Blades of 18 mm radius must never touch a wall that the quadcopter drifts into. This guard sits on the motor pod and meets the wall first. Rotor axis is the origin, x points out along the arm, ground is z 0; millimetres.

Walls can touch from 62° on one side of x to 28° on the other, and the other way round on mirrored corners; one part should serve all. The blades' lowest point is z 23.2. On the inner side the hull begins about 21 from the axis, and its lug, below z 22, at 10; a 6.2 wide beam joins there.

It holds on a cap 8.6 across, z 17 to 22, with side windows 1.7 wide up to z 20.2. In front stands a strap 5.8 wide with its outer face at x 5.25. Its lower bar spans z 13.6 to 14.6; above z 17.8 its two legs, 3.8 apart, slope inward.

It comes off by hand, under 10 N, must not tip into the blades, and must not fit upside down. 400,000 a year.

To serve both hands the rim has to cover 62° on either side, so its arc runs to 64°. At 28.1 radius the 1.35 rod stays 9.4 outside the blade tips, room to give in a bump. Three spokes leave the clip at z 17.4, pass under the blades and rise to the rim at z 23.3.

PP lets the clip spring open again and again. Its wings, 0.9 thick, reach 122° round each side of the cap, short of the beam, and stand 0.15 closer than the cap. Barbs drop into the side windows; their 40° backs let a pull free them, at about 7 N by my estimate.

A tongue hooks 0.8 under the strap's bar, which stops tipping. The hood rests on the sloping legs, so the guard only fits one way up. The window between the legs lies right above the hook, so the mould can draw there without a slide. The parting follows the middle of every rod.

The part in build123d (millimetres):

```python
"""Guard."""

import functools
import math
from build123d import *

SEAM = 17.0  # height of the joint between the shells, and between the halves of an arm
DRAFT = 0.6
PLAY = 0.1
CLEAR = 0.15
CAP_R = 4.3
POD_SLOT_W = 1.7
CAP_WINDOW_TOP = 20.2
STRAP_W = 5.8
STRAP_KNEE = 17.8
STRAP_TOP = 20.4
STRAP_OUT = 5.25
STRAP_LOW = 13.6
MOTOR_D = 6.0
GUARD_R, GUARD_Z, GUARD_SPAN, GUARD_CORNER, ROD_D, SPOKE_D = 28.1, 23.3, 69, 2.2, 1.35, 1.25
SPOKE_Z, SPOKE_FLAT, SPOKE_RISE, SPOKE_KNEE = 17.4, 11.5, 25.6, 2.0
CLIP_T, CLIP_TOP, CLIP_LOW, CLIP_WRAP, CLIP_FRONT_W, BRIDGE_T, BRIDGE_TOP = 0.9, 21.7, 16.6, 122, 3.8, 1.2, 18.3
HOOK_W, PIP_D, PIP_AT = 3.0, 0.9, 9.5
CLIP_PRELOAD, CLIP_BARB, BARB_BACK, HOOK_REACH = 0.15, 0.45, 40, 0.85  # 3.3 N/mm at each barb; about 7 N pull a guard off
BOTTOM = (Align.CENTER, Align.CENTER, Align.MIN)
FROM_X = (Align.MIN, Align.CENTER)


def polar(r, degrees):
    return r * math.cos(math.radians(degrees)), r * math.sin(math.radians(degrees))


def level(z):
    return Plane.XY.offset(z)


def downward(z):
    return Plane((0, 0, z), (1, 0, 0), (0, 0, -1))


def spoke_line(start, end):
    """A spoke in the XZ plane: level from the clip, sweeping up, and level again at the rim."""
    run, rise = SPOKE_RISE - SPOKE_FLAT, GUARD_Z - SPOKE_Z
    turn = 2 * math.atan2(rise, run)
    sweep_r = run / math.sin(turn) - SPOKE_KNEE
    foot, top = Vector(SPOKE_FLAT, 0, SPOKE_Z), Vector(SPOKE_RISE, 0, GUARD_Z)
    knee = foot + Vector(sweep_r * math.sin(turn), 0, sweep_r * (1 - math.cos(turn)))
    return [Edge.make_line((start, 0, SPOKE_Z), foot), Edge.make_tangent_arc(foot, (1, 0, 0), knee),
            Edge.make_tangent_arc(knee, (math.cos(turn), 0, math.sin(turn)), top), Edge.make_line(top, (end, 0, GUARD_Z))]


def drafted_slab(width, root, tip):
    """A slab along x, this wide at the height root, which narrows toward the height tip."""
    with BuildPart() as slab:
        with BuildSketch(level(root) if tip > root else downward(root)):
            Rectangle(2 * GUARD_R, width)
        extrude(amount=abs(tip - root), taper=DRAFT)
    return slab.part


@functools.cache
def make_guard():
    inner, grip, strap_x, strap_y = CAP_R + 0.04, CAP_R - CLIP_PRELOAD, STRAP_OUT + PLAY / 2, STRAP_W / 2 + PLAY
    front, far, lean = strap_x + BRIDGE_T, 3 * CAP_R, (CLIP_TOP - CLIP_LOW) * math.tan(math.radians(DRAFT))
    corner_at = math.sqrt((GUARD_R - GUARD_CORNER) ** 2 - GUARD_CORNER ** 2)
    rim_end = GUARD_SPAN - math.degrees(math.atan2(GUARD_CORNER, corner_at))
    side = [e.rotate(Axis.Z, GUARD_SPAN) for e in spoke_line(inner + 0.2, corner_at)]
    side.append(Edge.make_tangent_arc(side[-1] @ 1, side[-1] % 1, (*polar(GUARD_R, rim_end), GUARD_Z)))
    rim = Edge.make_three_point_arc(*[(*polar(GUARD_R, a), GUARD_Z) for a in (rim_end, 0, -rim_end)])
    with BuildPart() as guard:
        # clip: a hood over the strap, and two sprung wings that reach round the cap and stand closer than it is wide
        for z, drawn in ((CLIP_LOW, 0), (CLIP_TOP, lean)):
            with BuildSketch(level(z)):
                RectangleRounded(front - drawn, 2 * (strap_y + CLIP_T + lean / 2 - drawn), 1.6, align=FROM_X)
        loft()
        with BuildSketch(Plane.XZ):
            Polygon((front, STRAP_KNEE - 0.2), (far, CLIP_TOP), (MOTOR_D / 2, CLIP_TOP), align=None)
        extrude(amount=far, both=True, mode=Mode.SUBTRACT)
        for out, way, mode in ((CLIP_T, -1, Mode.ADD), (0, 1, Mode.SUBTRACT)):
            for z, drawn in ((CLIP_LOW, -lean / 2), (CLIP_TOP, lean / 2)):
                with BuildSketch(level(z)):
                    Ellipse(inner + out + way * drawn, grip + out + way * drawn)
            loft(mode=mode)
        with BuildSketch(level(CLIP_LOW)):
            Polygon((0, 0), polar(far, CLIP_WRAP), (-far, 0), polar(far, -CLIP_WRAP), align=None)
        extrude(amount=CLIP_TOP - CLIP_LOW, taper=-DRAFT, mode=Mode.SUBTRACT)
        with BuildSketch(Plane.XZ):  # the hood lies on the strap's sloping legs, which also keep it from going on upside down
            Polygon((0, CLIP_LOW), (strap_x, CLIP_LOW), (strap_x, STRAP_KNEE), (MOTOR_D / 2 + CLEAR, STRAP_TOP), (0, STRAP_TOP), align=None)
        add(extrude(amount=far, both=True, mode=Mode.PRIVATE) & drafted_slab(2 * strap_y + lean, CLIP_LOW, CLIP_TOP), mode=Mode.SUBTRACT)
        with BuildSketch(Plane.XZ):  # the window between the legs
            Polygon((0, CLIP_LOW), (strap_x + lean / 2, CLIP_LOW), (strap_x + lean, BRIDGE_TOP), (far, BRIDGE_TOP), (far, CLIP_TOP), (0, CLIP_TOP), align=None)
        add(extrude(amount=far, both=True, mode=Mode.PRIVATE) & drafted_slab(CLIP_FRONT_W + lean, CLIP_TOP, CLIP_LOW), mode=Mode.SUBTRACT)
        add(Solid.make_cylinder(CAP_R - 0.02, SEAM - CLIP_LOW + PLAY, level(CLIP_LOW)), mode=Mode.SUBTRACT)  # clear of the pod
        with BuildSketch(level(SEAM + PLAY)):  # barbs, which fill the height of the cap's windows
            crest, heel = grip - CLIP_BARB, POD_SLOT_W / 2 - 0.04
            foot = math.sqrt(grip ** 2 - heel ** 2) + 0.02
            toe = heel - (foot - crest) / math.tan(math.radians(BARB_BACK))
            Polygon((-heel, foot), (toe - 0.25, crest), (toe, crest), (heel, foot), (heel, grip + 0.3), (-heel, grip + 0.3), align=None)
            mirror(about=Plane.XZ)
        extrude(amount=CAP_WINDOW_TOP - SEAM - 2 * PLAY, dir=(0, 0, 1))
        with BuildSketch(Plane.XZ):  # tongue, which hooks under the strap's bar so that the guard can't tip
            lip, under = strap_x - HOOK_REACH, STRAP_LOW - PLAY / 2
            Polygon((strap_x + lean / 2, CLIP_LOW), (strap_x - lean / 4, under), (lip + 0.2, under), (lip, under - 0.2), (lip, under - CLIP_T), (strap_x + CLIP_T - 0.3, under - CLIP_T),
                    (strap_x + CLIP_T, under - CLIP_T + 0.3), (front, CLIP_LOW), align=None)
        add(extrude(amount=far, both=True, mode=Mode.PRIVATE) & drafted_slab(HOOK_W, CLIP_LOW, under - CLIP_T))
        # rim with the two outer spokes, then the middle spoke
        for path, d in ((Wire([*side, rim, *(e.mirror(Plane.XZ) for e in side[::-1])]), ROD_D), (Wire(spoke_line(strap_x + 0.3, GUARD_R)), SPOKE_D)):
            with BuildSketch(Plane(path @ 0, z_dir=path % 0)):
                Circle(d / 2)
            sweep(path=path)
        with Locations((0, 0, SPOKE_Z)), PolarLocations(PIP_AT, 3, -GUARD_SPAN, 2 * GUARD_SPAN, endpoint=True):  # ejector pips
            Cylinder(PIP_D / 2, ROD_D / 2 + PLAY / 2, align=BOTTOM)
    return guard.part


result = make_guard()
```
